When a stone jams in the belt of a tracked carrier, the sprocket is pulled forward with 15 kN. The sprocket hangs on a wide rear post, 184 mm outboard of that post's centre plane. This piece leads the pull from the post's front face to the rear face of a 70 mm square cross tube, 134 mm ahead, and is welded to both.

It lies on, and is also welded to, a 70 × 50 × 3 mm hull rail of aluminium 6061-T6 that joins the same post and shares the load; the sprocket's axis is 75 mm above this rail. Post and rail have the same centre plane. The cross tube runs square to it, and its underside is level with the rail's top. A motor flange leaves 100 mm free above the rail. The machine works in the wet, and 48 pieces are needed a year.

The offset matters more than the thrust: 15 kN × 184 mm = 2.76 kN m, bending the joint sideways. The hull rail alone has 13.4 cm³ and would see 206 MPa. A 70 × 70 × 4 mm tube on top of it adds 22 cm³, which brings the pair to 78 MPa. Direct thrust over their 1,740 mm² adds 9, and the pull's height of 64 mm above the pair's middle adds 23.

These 110 MPa are within the 115 which 6061-T6 keeps beside a weld, so the strut is made of it. Its height matches the cross tube's face, so the top and bottom walls meet in line; its side walls bear on the flat face between them.

It is sawn square to 134 mm. Welding closes both ends, so a 5 mm hole in the top lets the hot air out. Left open, it would take in water that cannot drain. Once the frame has cooled, and before it is painted, a sealed 4.8 mm blind rivet of aluminium closes the hole.

The part in build123d (millimetres):

```python
"""Drive strut. Leads the track's pull from the drive post into the rear cross tube"""

from build123d import *

HULL_L = 1846
PANEL_T = 2
TUBE = 70
TUBE_R = 3
WALL = 3
CROSS_WALL = 4
CROSS_X = (380, 1455)
DRIVE_POST_W = 220
DRIVE_POST_X = HULL_L - PANEL_T - DRIVE_POST_W / 2
PILOT = 3.8
VENT = 5  # for welding; a sealed 4.8 mm blind rivet closes it before painting
BEAM_X1 = CROSS_X[1] + TUBE / 2
DOWN = Vector(0, 0, -1)
BASE = (Align.CENTER, Align.CENTER, Align.MIN)


def drill(holes):
    """Cuts holes given as (mouth, direction, diameter, depth)."""
    for mouth, along, d, depth in holes:
        with Locations(Plane(mouth, z_dir=along)):
            Cylinder(d / 2, depth, align=BASE, mode=Mode.SUBTRACT)


def box_section(plane, w, h, wall, r=TUBE_R):
    with BuildSketch(plane) as section:
        RectangleRounded(w, h, r) if r else Rectangle(w, h)
        Rectangle(w - 2 * wall, h - 2 * wall, mode=Mode.SUBTRACT)
    return section.sketch


def wall_hole(mouth, along, d=PILOT, wall=WALL):
    return (mouth, tuple(along), d, wall + 1)


STRUT_L, STRUT_HOLES = DRIVE_POST_X - DRIVE_POST_W / 2 - BEAM_X1, [wall_hole((0, 0, TUBE / 2), DOWN, VENT, CROSS_WALL)]
length = STRUT_L
height = TUBE
wall = CROSS_WALL
holes = STRUT_HOLES

with BuildPart() as tube:
    extrude(box_section(Plane.YZ, TUBE, height, wall), length / 2, both=True)
    drill(holes)

result = tube.part
```
